An encoder lead climbs out of a motor into the terminal box on top, through a 17 mm hole in the motor's aluminium, up to 13 mm deep where it cuts a rib, and another in the box's 3.5 mm floor. The two faces are 1.3 mm apart, with a foam gasket between them that has a 20.5 mm hole here. The part guards the lead from the metal edges in the motor, the box and the gap, and lines the box up with the motor while it is screwed down. The lead's plug, 12 x 5 mm, has to pass through it. Temperatures near 95 °C are expected, and live parts are close by. Build rate is 3,000 motors a year, with one such passage in each.

The plug's diagonal is 13 mm, so the bore is 14 mm at its narrowest. With a 1.35 mm wall the outside comes to 16.7 mm, which leaves 0.15 mm all round in the 17 mm holes: close enough to line up the box, loose enough to push in by hand.

A flange 20 mm across and 1.2 mm thick lies in the 1.3 mm gap. It can't pass either hole, so the bush needs no other fastening, and it doesn't hold the faces apart.

The bush reaches 14.5 mm down into the motor, 1.5 mm past the rib, and so covers the lower edge of the motor's hole. At 9 mm it would stop up to 4 mm short, and the lead could chafe there. It reaches 6 mm up, where it ends 1.2 mm above the box's floor and covers that edge. The bore's ends are rounded for the lead. I mould it in flame-retardant PA6, parted under the flange; bore and outside taper away from there both ways.

The model, in build123d:

```python
"""Lead bush. Its flange is shut in between the motor and the box; it guards the encoder lead and locates the base."""

from build123d import *

SIGNAL_HOLE_D = 17
BUSH_PLAY, BUSH_WALL, BUSH_ENDS, BUSH_FLANGE_W, BUSH_FLANGE_T = 0.15, 1.35, (-14.5, 6), 1.5, 1.2  # its lower end stands 1.5 past the motor's rib


def outline(points, plane=Plane.XY):
    """A sketch through (x, y) or (x, y, corner radius)."""
    with BuildSketch(plane) as sketch:
        with BuildLine():
            Polyline(*[p[:2] for p in points], close=True)
        make_face()
        for p in points:
            if len(p) > 2:
                fillet(sketch.vertices().sort_by_distance(p[:2])[0], p[2])
    return sketch.sketch


def half_section(points):
    """A sketch through (radius, z), to be revolved about z."""
    return outline(points, Plane.XZ)


seat, rim = SIGNAL_HOLE_D / 2 - BUSH_PLAY, SIGNAL_HOLE_D / 2 + BUSH_FLANGE_W
bore, (low, high) = seat - BUSH_WALL, BUSH_ENDS
with BuildPart() as bush:
    revolve(half_section([(bore, 0), (bore + 0.15, low, 0.5), (seat - 0.2, low), (seat, 0), (rim, 0), (rim, BUSH_FLANGE_T),
                          (seat, BUSH_FLANGE_T), (seat - 0.1, high), (bore + 0.12, high, 0.5)]), Axis.Z)

result = bush.part
```
